At each end of a busway housing's two broad faces, a block must offer a joint cover two M6 threads and anchor two earth plates. It sits in a trough 115 mm wide and 22 mm deep, flush with the trough's top and the housing's end, with 30 mm of free length; the cover's threads stand square to the floor, 10 mm from the housing's end and 48.5 mm either side of its centreline, and on the same axes the 6 mm thick floor has clearance holes for holding the block from behind. The plates seat on the end face, which carries earth current, with M6 threads 24 mm either side of the centreline and 11 mm above the floor; someone leaning on a plate pulls its screw, engaged for 12 mm, with about 720 N. This sample takes 800 blocks a year, and every full length of busway will use them too.

Because full lengths use the same block, a die pays: it is cast in aluminium A380, then milled, drilled and tapped. The casting is painted before it is machined, so that the end face is bare metal for the earth current.

The block is 113.6 x 20 x 22 mm, which leaves 0.7 mm a side in the trough. A solid bar would cast badly, so it is a frame with walls of about 2 mm round a 3 mm middle web. It parts at mid-height, and its pockets open both ways with 2 degrees of draft; the outside has 1.5 degrees.

Posts 12 mm across, tied to the end walls by 8 mm ribs, carry the cover's threads. They are tapped right through: an M6 x 16 bolt from behind fills 10 mm and leaves 12 mm for the joint cover's screw. Each end has a mouth 8 mm wide and 1.5 mm deep, so the bolt has 8.5 mm of thread and the screw 10.5 mm.

Bosses of 10 mm run from front to back for the plate screws. At 720 N the thread shear is about 720 / (0.5 x π x 6 x 12) = 6.4 MPa. The end face is milled, since a drafted face would not seat the plates flat.

The part in build123d (millimetres):

```python
"""End block, drawn about its centre: the trough's floor is at z = -11 and the housing's end at y = 10."""

from build123d import *

HOUSING_W = 125
HOUSING_H = 103
CHANNEL_H = 53
WEB = 3
COVER_H = (HOUSING_H - CHANNEL_H) / 2
COVER_LIP = 5
M6 = 6
BLOCK_PLAY = 0.7  # a side, for the paint on block and trough and the spread of the trough's walls
BLOCK_W, BLOCK_D, BLOCK_H = HOUSING_W - 2 * (COVER_LIP + BLOCK_PLAY), 20, COVER_H - WEB
BLOCK_WALL, BLOCK_STOCK = 2, 0.6
POST_X, POST_D, POST_CORE, MOUTH_D, MOUTH_DEPTH, BOSS_X, BOSS_D = 48.5, 12, 4.5, 8, 1.5, 24, 10
POST_RIB = 8


def pair(x, y):
    return [(-x, y), (x, y)]


DOWN = (Align.CENTER, Align.CENTER, Align.MAX)


def end_block_casting():
    """A frame round a middle web, parted at z = 0, with machining stock on its +y face."""
    top = Plane.XY.offset(BLOCK_H / 2)
    with BuildPart() as block:
        with BuildSketch(), Locations((0, BLOCK_STOCK / 2)):
            Rectangle(BLOCK_W, BLOCK_D + BLOCK_STOCK)
        extrude(amount=BLOCK_H / 2, taper=1.5)
        with BuildSketch(top) as pocket:
            Rectangle(BLOCK_W - 2 * BLOCK_WALL, BLOCK_D - 2 * BLOCK_WALL)
            with Locations(pair(POST_X, 0)):
                Circle(POST_D / 2, mode=Mode.SUBTRACT)
            with Locations(pair(POST_X + POST_D / 2, 0)):
                Rectangle(POST_D, POST_RIB, mode=Mode.SUBTRACT)
            fillet(pocket.vertices(), 1)
        extrude(amount=(WEB - BLOCK_H) / 2, taper=2, mode=Mode.SUBTRACT)
        fillet(block.faces().filter_by(Plane.XY).sort_by(Axis.Z)[1].edges(), 0.5)
        with Locations(top), Locations(pair(POST_X, 0)):
            Cone(POST_CORE / 2 - 0.3, POST_CORE / 2, BLOCK_H / 2, align=DOWN, mode=Mode.SUBTRACT)
            Cone(MOUTH_D / 2 - 0.2, MOUTH_D / 2, MOUTH_DEPTH, align=DOWN, mode=Mode.SUBTRACT)
        mirror(about=Plane.XY)
        with Locations(pair(BOSS_X, 0)):
            Cylinder(BOSS_D / 2, BLOCK_D - BLOCK_WALL, rotation=(90, 0, 0))
    return block.part


with BuildPart() as block:
    add(end_block_casting())
    split(bisect_by=Plane.XZ.offset(-BLOCK_D / 2))  # the milled seat of the earth plates
    with Locations(pair(POST_X, 0)):
        Hole(M6 / 2)  # tapped through: the block's bolt from behind, the joint cover's from the front
    with Locations(Plane.XZ), Locations(pair(BOSS_X, 0)):
        Hole(M6 / 2)  # tapped through

result = block.part
```
